Two upright walls form the sides of a subwoofer's slot vent, so we need 600 a year. Datum: the middle of the wall's front edge, z rearward, y up.

The chamber holds 197 litres of air and the vent's free area is 359 cm². The wall's length must tune them to between 37 and 41 Hz. A brace starts at z = 325.

Top and bottom are 440 apart; each shares a pin 6 across at z = 97.5, reaching 18 into the wall. A driver panel, 18 thick, butts on the outer face at z = 41, with pins 12 proud at y = ±150. A divider butts on the vent face at y = 0, with pins 12 proud at z = 37.5 and 157.5.

The driver panel passes on about 130 N, fore and aft. The front edge is on view, and no seam may leak.

Length comes first. At 195, with about 156 added for the air that moves at both ends, the vent tunes to (343/2π) x √(0.0359/(0.197 x 0.351)) = 39 Hz. That also leaves 130 in front of the brace for the air to turn.

The wall is a plain rectangle of birch plywood, 195 x 440 and 18 thick. Pins enter it from both faces in holes 13 deep, and two such holes in line would meet. The driver panel's pins at ±150 and the divider's at mid-height keep them well apart, so the holes stay blind and the seams tight. One more hole, 19 deep, sits in the middle of each end.

The outline is routed, since a saw's scatter in height would open the seams above and below. The holes are bored in a jig. The pattern is even about mid-height, so the same wall serves on either side of the vent.

The model, in OpenSCAD:

```openscad
/*
Vent wall, its middle at the origin. x runs rearward (the brief's z is x + 97.5), y up, z through the thickness.

The baffle, which is the driver panel, meets the +z face, the divider the -z face.
*/

$fn = 96;

PLY = 18;  // as gauged for each batch (17.1 to 18.1): the wall's height and the baffle's holes follow, the cabinet's outside stays
DEPTH = 604;
HEIGHT = 476;
INNER_H = HEIGHT - 2 * PLY;
VENT_L = 195;
VENT_SETBACK = 5;
BAFFLE_SETBACK = 37;
BAFFLE_Y = -DEPTH / 2 + BAFFLE_SETBACK + PLY / 2;
VENT_Y = -DEPTH / 2 + VENT_SETBACK + VENT_L / 2;
DOWEL_D = 6;
DOWEL_L = 30;
DOWEL_IN_FACE = 12;
GLUE_ROOM = 1;
FACE_HOLE_DEPTH = DOWEL_IN_FACE + GLUE_ROOM;
EDGE_HOLE_DEPTH = DOWEL_L - DOWEL_IN_FACE + GLUE_ROOM;
ALONG_VENT = [-60, 60];
ALONG_UPRIGHT = [-150, 150];
eps = 0.01;

// Dowel hole, drilled down from z = 0.
module dowel_hole(depth) {
    translate([0, 0, -depth])
        cylinder(d = DOWEL_D, h = depth + eps);
}

module wall() {
    difference() {
        cube([VENT_L, INNER_H, PLY], center = true);

        for (y = ALONG_UPRIGHT)
            translate([BAFFLE_Y - VENT_Y, y, PLY / 2])
                dowel_hole(FACE_HOLE_DEPTH);

        for (x = ALONG_VENT)
            translate([x, 0, -PLY / 2])
                rotate([180, 0, 0])
                    dowel_hole(FACE_HOLE_DEPTH);

        for (edge = [-1, 1])
            translate([0, edge * INNER_H / 2, 0])
                rotate([-90 * edge, 0, 0])
                    dowel_hole(EDGE_HOLE_DEPTH);
    }
}

wall();
```
